- Guides the ball that shuts off suction when a floor scrubber's dirty-water tank is full.
- Datum: the plane of the ball's seat, on the valve's upright axis.
- Ball: hollow, 35 mm, 11 g. It must rise freely at least 20 mm and close an air passage of 22 mm.
- Above: the flat underside of an HDPE shelf with a 22 mm hole, 46 mm over the datum on the axis. It rises by 0.6° toward the front (-Y), for draft. The joint is permanent and airtight.
- Round it: a strainer basket of 42.8 mm bore, clipped on and off by hand. Its floor is 52.5 mm below the datum, with a 12 mm hole in the middle on whose edge the ball rests; its snap bead, of 41.4 mm bore, lies just over 2.5 mm above the datum.
- Hair, grit and foam in the water; rinsed daily.
- 4,000 a year.

A welded joint to an HDPE shelf decides the material, so the cage is moulded in HDPE as well. All of it draws along one axis, so the mould needs no slide.

The seat is the edge of a 22 mm bore in a 2.5 mm ring. From there a riser with a wall of about 2 to 3 mm runs up to the shelf and carries the air.

Below the ring, six fingers guide the ball. They stand on a circle of 37.6 mm, which leaves 1.3 mm a side, enough for a wet ball with some grit on it. Between them the water comes in freely. The ball weighs 11 g and displaces 22 g, so it floats half out of the water. The fingers end 50 mm below the seat, just above the basket's floor, and the ball has about 22 mm of travel.

The ring is 42.4 mm across at its top edge, so the basket's bead snaps over it and catches by 0.5 mm a side.

The model, in FreeCAD:

```python
"""Float cage. From the ball's seat: a riser up to the shelf, and six fingers that guide the ball."""

import math
import FreeCAD as App
import Part
from FreeCAD import Vector

WALL = 2.5
BACK_Y = -78
GASKET = 1.5
FLOAT_Y, SEAT_Z, SEAT_D = -109, 632, 22  # the valve's axis and seat in the machine's coordinates, and the seat's bore
SHELF_Z = 678
CAGE_R = 21.3
CAGE_H = 54
PORT_FACE = -BACK_Y - GASKET


def rectangle(width, height, z):
    x, y = width / 2, height / 2
    return Part.makePolygon([
        Vector(-x, -y, z),
        Vector(x, -y, z),
        Vector(x, y, z),
        Vector(-x, y, z),
        Vector(-x, -y, z),
    ])


def block(base, width, height, length, draft=1):
    """A drafted extrusion of a rectangle that narrows away from the base placement."""
    taper = abs(length) * math.tan(math.radians(draft))
    solid = Part.makeLoft([
        rectangle(width, height, 0),
        rectangle(width - 2 * taper, height - 2 * taper, length),
    ], True, True)
    solid.Placement = base
    return solid


SEAT_DRAFT = 0.6


def float_shelf():
    base = App.Placement(
        Vector(0, -PORT_FACE - FLOAT_Y, SHELF_Z + 3.35 - SEAT_Z),
        App.Rotation(Vector(1, 0, 0), 90),
    )
    return block(base, 28.4, 7.3, 19 - FLOAT_Y - PORT_FACE, SEAT_DRAFT)


r, top = SEAT_D / 2, SHELF_Z + 1 - SEAT_Z
profile = [
    Vector(r, 0, 0),
    Vector(CAGE_R - 2.7, 0, 0),
    Vector(CAGE_R - 2.6, 0, -6),
    Vector(CAGE_R, 0, -6),
    Vector(CAGE_R - 0.1, 0, WALL),
    Vector(r + 3, 0, WALL),
    Vector(r + 2.6, 0, top),
    Vector(r + 0.5, 0, top),
]
face = Part.Face(Part.makePolygon(profile + profile[:1]))
cage = face.revolve(Vector(0, 0, 0), Vector(0, 0, 1), 360)

finger = block(App.Placement(Vector(CAGE_R - 1.35, 0, -6), App.Rotation()), 2.3, 4, 10 - CAGE_H, 0.5)
for k in range(6):
    cage = cage.fuse(finger.rotated(Vector(0, 0, 0), Vector(0, 0, 1), 30 + 60 * k))

result = cage.cut(float_shelf())
Part.show(result)
```
